Cable looms leave a row of terminals on a cabinet's upright backplate, and something must take their pull so that it never reaches the terminals. Measured from the plate's middle, fifteen terminal blocks sit 40 mm apart from 280 mm left to 280 mm right, with their wire mouths 129 mm up and centred 30.5 mm off the plate; looms of 4 to 12 mm rise from there, some from the middle of a block and some from midway between two, and each must be tied separately from the front. The plate ends 225 mm up, other screws begin 344 mm to either side, the cabinet is dry, a tug on one loom may reach 50 N up the plate, and 100 machines a year need one each.

One bridge over the whole row gives every loom a tying place. It is laser-cut from 3 mm galvanised sheet and bent, so it needs no coating afterwards.

Its face stands 26 mm off the plate. A 9 mm loom tied on it then has its middle at 30.5 mm, level with the terminals' mouths, and rises straight.

Along the upper edge are 29 tongues at a pitch of 20 mm, so one stands over each block and one between each two. Each has an 8 mm neck and a 14 mm head, which keeps the tie from slipping off. The heads are 6 mm apart, so a tie can be passed round each neck.

The feet turn outward, where a driver reaches their M4 screws from the front. The strip is 14 mm wide: 50 N in the middle of 610 mm gives 50 x 610 / 4 / 98 mm³ = 78 N/mm².

The part in CadQuery (millimetres):

```python
"""Tie bar."""

import cadquery as cq

BOTH = (-1, 1)
TIE_BAR_V = 210
DUCT_PITCH = 20
TIE_BAR_H = 26
TIE_BAR_T = 3
CLEAR = {3: 3.4, 4: 4.5, 5: 5.5, 6: 6.6, 8: 9, 10: 11, 12: 13.5}

TIE_BAR_HOLES = [(s * 322, TIE_BAR_V - 11) for s in BOTH]


def make_tie_bar():  # takes the pull of the looms off the terminals
    t = TIE_BAR_T
    near = [(330, t), (305, t), (305, TIE_BAR_H)]
    far = [(330, 0), (305 - t, 0), (305 - t, TIE_BAR_H - t)]
    upper = near + [(-u, w) for u, w in near[::-1]]
    lower = far + [(-u, w) for u, w in far[::-1]]

    # square bends of inner radius t
    part = (
        cq.Workplane("XZ", origin=(0, TIE_BAR_V - 18, 0))
        .polyline(upper + lower[::-1])
        .close()
        .extrude(-14)
    )
    part = (
        part.edges("|Y")
        .filter(lambda e: abs(e.Center().x) < 310 and 1 < e.Center().z < TIE_BAR_H - 1)
        .fillet(t)
    )
    part = (
        part.edges("|Y")
        .filter(lambda e: abs(e.Center().x) < 310 and not 1 < e.Center().z < TIE_BAR_H - 1)
        .fillet(2 * t)
    )

    # a tongue with a hammer head for each tie
    for v, width, length in ((0, 8, 8), (6, 14, 4)):
        part = part.union(
            cq.Workplane("XY", origin=(0, TIE_BAR_V + v, TIE_BAR_H))
            .rarray(DUCT_PITCH, 1, 29, 1)
            .rect(width, length)
            .extrude(-t)
        )

    holes = cq.Workplane("XY").pushPoints(TIE_BAR_HOLES).circle(CLEAR[4] / 2).extrude(t)
    return part.cut(holes)


result = make_tie_bar()
```
